The push-buttons of an air-operated lifter sit in small steel boxes, and the pilot valves and 4 mm tubes behind them are reached from the rear. Each box needs a lid for that opening, which is 44 mm wide and 210 mm high over the box's outer edges. On its midline, 9 mm from the top and bottom edges, the box has M4 threads. The lid carries no load beyond knocks from passing sheets and hands, and keeps out dust. Two boxes go on every lifter, so 400 lids a year.

A flat lid is enough here: the box's own edges support it all round, and at 44 mm wide it needs no folded rim to stay stiff. I cut it from 1.5 mm DC01, thick enough to take a knock without a lasting dent over so short a span, and powder coat it yellow.

It covers the box exactly, 44 x 210 mm, so no edge stands out to catch a sleeve, and its corners are rounded to 2 mm. Two 4.5 mm holes on the midline, 9 mm from each end, take the M4 screws with 0.5 mm of play. More screws would only slow down access to the valves. The outline and holes come from one laser cut, tumbling removes the burr, and the lid is the same for both boxes because it is symmetrical.

The model, in CadQuery:

```python
"""Button box cover."""

import cadquery as cq

CLEARANCE_M4 = 4.5
SHEET_T = 1.5
SCREW_EDGE = 9
POD_W = 44
POD_H = 210
POD_COVER_ZS = (SCREW_EDGE, POD_H - SCREW_EDGE)

cover = (
    cq.Workplane("XY")
    .box(POD_W, POD_H, SHEET_T, centered=(True, False, False))
    .edges("|Z")
    .fillet(2)
    .cut(
        cq.Workplane("XY")
        .pushPoints([(0, z) for z in POD_COVER_ZS])
        .circle(CLEARANCE_M4 / 2)
        .extrude(SHEET_T)
    )
)

result = cover
```
